Each rotor of a 40-a-year quadcopter hangs under the tip of a round arm. This part holds the motor and forms the lower half of the clamp on the arm. 160 are needed a year.

Datum: the point where motor axis and arm axis cross, X outward, Z up.
- Arm: 28 mm carbon tube along X, ending at X = 12.
- Upper clamp half: a hollow hood, 65 mm across, with its rim at Z = −17. Four M3 screws come down through it at (±14, ±21) and end at Z = −21.6.
- Motor: 63 mm bell, 27.2 mm long; four M3 threads, 4 mm deep, on a 25 mm circle.
- Three motor leads pass upward at (22, 0) in a grommet for an 8 mm hole.
- A neighbour leaves a round hollow of 68.6 mm.
- Loads: 38 N upward and 0.98 N m about Z.
- Shroud the upper part of the bell, and let cooling air through. It flies in rain.

Nearly everything here is round about the motor axis, so I turn it from 6061, then drill it and mill the saddle from the side.

The deck is 4.5 mm thick, which gives the four clamp screws 4.3 mm of thread. Its top lies at Z = −17.3, 0.3 mm below the hood's rim, so the screws squeeze the tube before the two halves can meet. A 34 mm boss rises to Z = −11 and is cut to the tube's 28 mm. Thrust presses this saddle against the arm, so the motor screws mainly resist torque.

Those screws sit in 6 mm counterbores under the tube, with 2.3 mm of metal below their heads. An M3 × 6 then enters the motor by 3.7 of its 4 mm. The motor must be fitted before the cup goes on the arm.

The skirt is 68 mm outside with a 1.5 mm wall, which leaves 1 mm round the bell, and reaches 13.2 mm down. Six 12 mm vents pass air, with about 3 mm of metal to the nearest holes.

The model, in build123d:

```python
"""Motor cup."""

from collections import namedtuple
from functools import cache
from math import cos, radians, sin
from build123d import *

WALL = 1.5
ARM_D = 28
POD_SCREWS = [(x, y) for x in (-14, 14) for y in (-21, 21)]
CUP_D, CUP_TOP, CUP_DECK, CUP_BOTTOM, SADDLE_D, SADDLE_TOP = 68, -17.3, -21.8, -35, 34, -11
MOTOR_PCD = 25
MOTOR_SCREW_SEAT = -19.5
Grommet = namedtuple("Grommet", "hole bore length")
PHASE_GROMMET = Grommet(8, 5.5, 4.5)
PHASE_HOLE = (22, 0)
CUP_VENT_ANGLES, CUP_VENT_R, CUP_VENT_D, CUP_BORE = (32, 90, 148, 212, 270, 328), 24.5, 12, 10
UP = (0, 0, 1)
RIGHT = (1, 0, 0)
CUT = Mode.SUBTRACT
STANDING = (Align.CENTER, Align.CENTER, Align.MIN)
CLEARANCE = {2: 2.4, 2.5: 2.9, 3: 3.4, 4: 4.5}
CLOSE_COUNTERBORE = 6


def site(x=0, y=0, z=0, up=UP):
    """A place whose Z points along up."""
    return Location(Plane((x, y, z), z_dir=up))


def polar(r, angle):
    return (r * cos(radians(angle)), r * sin(radians(angle)))


def bolt_circle(pcd):
    return [polar(pcd / 2, angle) for angle in (45, 135, 225, 315)]


def outline(points, plane=Plane.XY):
    """A polygon; a corner with a third number is rounded to that radius."""
    with BuildSketch(plane) as sketch:
        Polygon(*[p[:2] for p in points], align=None)
        for x, y, radius in (p for p in points if len(p) > 2):
            fillet(sketch.vertices().sort_by_distance((x, y, 0))[0], radius)
    return sketch.sketch


def rounds(places, d, z0, z1, mode=Mode.ADD):
    """A cylinder from z0 to z1 at each place."""
    with Locations(*places), Locations((0, 0, min(z0, z1))):
        Cylinder(d / 2, abs(z1 - z0), align=STANDING, mode=mode)


def holes(places, d, z0, z1):
    rounds(places, d, z0, z1, CUT)


def turned(profile, mode=Mode.ADD):
    """A body of revolution about Z from (radius, z) corners."""
    revolve(outline(profile, Plane.XZ), Axis.Z, mode=mode)


CUP_VENTS = [polar(CUP_VENT_R, angle) for angle in CUP_VENT_ANGLES]


def motor_cup_profile():
    r = CUP_D / 2
    return [(CUP_BORE / 2, SADDLE_TOP), (SADDLE_D / 2, SADDLE_TOP), (SADDLE_D / 2, CUP_TOP), (r - 1.2, CUP_TOP), (r, CUP_TOP - 1.2), (r, CUP_BOTTOM + 0.4), (r - 0.4, CUP_BOTTOM),
            (r - WALL + 0.3, CUP_BOTTOM), (r - WALL, CUP_BOTTOM + 0.3), (r - WALL, CUP_DECK), (CUP_BORE / 2, CUP_DECK)]


@cache
def make_motor_cup():
    """The skirt round the motor. Its saddle is the lower half of the clamp."""
    with BuildPart() as cup:
        turned(motor_cup_profile())
        holes([site(up=RIGHT)], ARM_D, -SADDLE_D, SADDLE_D)
        holes(bolt_circle(MOTOR_PCD), CLEARANCE[3], CUP_DECK, 0)
        holes(bolt_circle(MOTOR_PCD), CLOSE_COUNTERBORE, MOTOR_SCREW_SEAT, 0)
        holes(POD_SCREWS, 3, CUP_DECK, CUP_TOP)
        holes([PHASE_HOLE], PHASE_GROMMET.hole, CUP_DECK, CUP_TOP)
        holes(CUP_VENTS, CUP_VENT_D, CUP_DECK, CUP_TOP)
    return cup.part


result = make_motor_cup()
```
